Close the gear chamber on one side of a sewer crawler and carry the outer ends of its two axles. Datum: the body's flat side face, at axle height, midway between the axles; x along, z up, distances outward.

- Axles: 12 mm, at x ±85. Each has a 12 × 24 × 6 bearing from 6.5 to 12.5 out and a 12 × 22 × 5 lip seal from 13.5 to 18.5. The turning wheel hub begins at 19.5.
- Three 6 mm gear pins, at x 0 and ±42.5, stand 2.5 out and need support.
- The body's face spans x ±113, z −29 to 34.5. It holds an O-ring, which runs inside the screws and whose centre line reaches x ±110.4 and z ±25.4, and M3 threads at (±21.25, −20.5), (±63.75, −20.5), (±26, 25), (±63.75, 22) and (±107, ±20.5).
- A strap passes 4.4 out, within x ±52.

Each bearing takes 860 N radially. Inside is air at 1 bar; outside, sewage and grit. We need 400 a year.

The strap leaves 4.4 mm, so the plate is 4 mm thick, and only two 32 mm bosses rise beyond it, to 19 mm, half a millimetre short of the hubs. I mill it from 316L stainless plate: it lies bare in sewage, and the seal seats must not corrode. 303 would mill faster, but the sulphur that makes it easy to mill starts pits in the wet crevices under the seals and the O-ring.

The bearing seats and pin holes are all cut from the joint face in one set-up, because together they set the gear centres. A boss leaves 4 mm of wall round the 24 mm bearing. A 1 mm lip parts bearing from seal, and the seal seat opens outward, so a seal is changed with the cover in place. The pin holes are blind, 2.7 mm deep, and leave 1.3 mm of plate as a pressure wall.

Air at 1 bar on at most 221 × 51 mm pushes with 1.1 kN, under 95 N a screw. The heads are countersunk to clear the strap. Shallow plate recesses and two 5 mm blind holes finish the face.

The part in build123d (millimetres):

```python
"""Gear cover, milled from 316L stainless plate. x runs along; y is the height above the floor, with the axles at 60; z is the distance out from the crawler's centre plane, with the joint face at 31."""

from math import radians, tan
from typing import NamedTuple
from build123d import *

WHEEL_D, WHEELBASE = 120, 170
AXLE_X, AXLE_Z = WHEELBASE / 2, WHEEL_D / 2
SIDES = (-1, 1)
RUN = 0.04
SLIP = 0.1
SLIDE_FIT = 0.01
RAMP = tan(radians(20))  # the lead-in for an O-ring or a seal lip
PITCH = {2: 0.4, 2.5: 0.45, 3: 0.5, 4: 0.7, 5: 0.8, 8: 1, 12: 0.5, 16: 1.5}  # ISO 261; M12 x 0.5 is the S-mount of board lenses, M16 x 1.5 a cable gland's
CLEAR = {2: 2.2, 2.5: 2.7, 3: 3.4, 4: 4.5, 5: 5.5}  # ISO 273
SINK = 2.24  # ISO 10642 head, in diameters
Z = Vector(0, 0, 1)
STANDING, HANGING = (Align.CENTER, Align.CENTER, Align.MIN), (Align.CENTER, Align.CENTER, Align.MAX)


class Holes(NamedTuple):
    """Like holes. up points out of the mouths; kind is drill, flat (a flat floor), sink, tap, ream, seat (bored) or ramp (a lead-in)."""
    name: str
    mouths: list
    up: Vector
    d: float
    depth: float
    kind: str = "drill"
    lead: float = 0.3  # chamfer at the mouth of a reamed or bored hole


class Gear(NamedTuple):
    module: float
    teeth: int
    start: float
    end: float
    shift: float = 0

    @property
    def r(self):
        return self.module * (self.teeth / 2 + self.shift)

    @property
    def tip(self):
        return self.r + self.module

    @property
    def backlash(self):
        return 0.08 * self.module


def countersunk(name, mouths, up, m, depth):
    return [Holes(name, mouths, up, CLEAR[m], depth), Holes(name, mouths, up, SINK * m, SINK * m / 2, "sink")]


AXLE_GEAR = Gear(1.25, 34, 24.8, 30.8)
GEAR_X = [k * 2 * AXLE_GEAR.r for k in range(-2, 3)]
OUTER_BEARING = (12, 24, 6)
OUTER_BEARING_Y = 37.5
AXLE_SEAL, AXLE_SEAL_Y = (12, 22, 5), 44.5
NEEDLE = (6, 10, 6)  # HK 0606
WHEEL_TURN = {-AXLE_X: 1.5 * 360 / AXLE_GEAR.teeth, AXLE_X: 5.5 * 360 / AXLE_GEAR.teeth}
BODY_END = 113
BODY_HALF = 31
BELLY = 31
WAIST = 20.5  # the cover screws between the gears, below the axles, and at the ends, above and below them
WAIST_X = [(a + b) / 2 for a, b in zip(GEAR_X, GEAR_X[1:])]
COVER_SCREWS = [*((x, AXLE_Z - WAIST) for x in WAIST_X), *((s * x, z) for s in SIDES for x, z in ((26, 85), (WAIST_X[-1], 82), (107, AXLE_Z + WAIST), (107, AXLE_Z - WAIST)))]
COVER_FACE = 35
COVER_TOP = 94
COVER_CHAMFER = 3.5
BOSS_D = 32
BOSS_END = 50
PLATE_RECESS = (27.5, 60, 13, 33, 0.3)  # for the type plate: x, height, width, length, depth
COVER_HOLES = [
    Holes("bearing seats", [(x, AXLE_Z, BODY_HALF) for x in WHEEL_TURN], -Z, OUTER_BEARING[1] + SLIDE_FIT, OUTER_BEARING_Y + OUTER_BEARING[2] - BODY_HALF, "seat"),
    Holes("axle holes", [(x, AXLE_Z, OUTER_BEARING_Y + OUTER_BEARING[2]) for x in WHEEL_TURN], -Z, 19, 3, "flat"),
    Holes("idler pins", [(x, AXLE_Z, BODY_HALF) for x in GEAR_X[1:-1]], -Z, NEEDLE[0] + RUN / 2, 2.7, "seat"),
    Holes("seal seats", [(x, AXLE_Z, BOSS_END) for x in WHEEL_TURN], Z, AXLE_SEAL[1], BOSS_END - AXLE_SEAL_Y, "seat"),
    Holes("accessory pin holes", [(s * 37, 85, COVER_FACE) for s in SIDES], Z, 5, 2, "flat"),
    *countersunk("cover screws", [(*p, COVER_FACE) for p in COVER_SCREWS], Z, 3, COVER_FACE - BODY_HALF)]


def level(z):
    return Plane.XY.offset(z)


def drill(groups):
    for group in groups:
        with Locations(*(Plane(mouth, z_dir=group.up) for mouth in group.mouths)):
            if group.kind == "sink":
                Cone(0, group.d / 2, group.depth, align=HANGING, mode=Mode.SUBTRACT)
            elif group.kind == "ramp":
                Cone(group.d / 2 - RAMP * group.depth, group.d / 2 + RAMP * group.depth, 2 * group.depth, align=HANGING, mode=Mode.SUBTRACT)
            else:
                Cylinder(group.d / 2, group.depth, align=HANGING, mode=Mode.SUBTRACT)
            if group.kind in ("ream", "seat") and group.lead:
                Cone(group.d / 2 - group.lead, group.d / 2 + group.lead, 2 * group.lead, align=HANGING, mode=Mode.SUBTRACT)
            if group.kind == "ream":
                Cylinder(group.d / 2 - SLIP, group.depth + 0.6, align=HANGING, mode=Mode.SUBTRACT)
            if group.kind == "tap":
                Cylinder((group.d - PITCH[group.d]) / 2, group.depth + 2 * PITCH[group.d], align=HANGING, mode=Mode.SUBTRACT)


with BuildPart() as piece:
    with Locations((0, (BELLY + COVER_TOP) / 2, BODY_HALF)):
        Box(2 * BODY_END, COVER_TOP - BELLY, COVER_FACE - BODY_HALF, align=STANDING)
    chamfer(piece.edges().filter_by(Axis.X).group_by(Axis.Z)[-1], COVER_CHAMFER)
    with Locations(*((x, AXLE_Z, COVER_FACE) for x in WHEEL_TURN)):
        Cylinder(BOSS_D / 2, BOSS_END - COVER_FACE, align=STANDING)
    with BuildSketch(level(COVER_FACE)):
        with Locations(*((s * PLATE_RECESS[0], PLATE_RECESS[1]) for s in SIDES)):
            RectangleRounded(*PLATE_RECESS[2:4], 2.1)
    extrude(amount=-PLATE_RECESS[4], mode=Mode.SUBTRACT)
    drill(COVER_HOLES)

result = piece.part
```
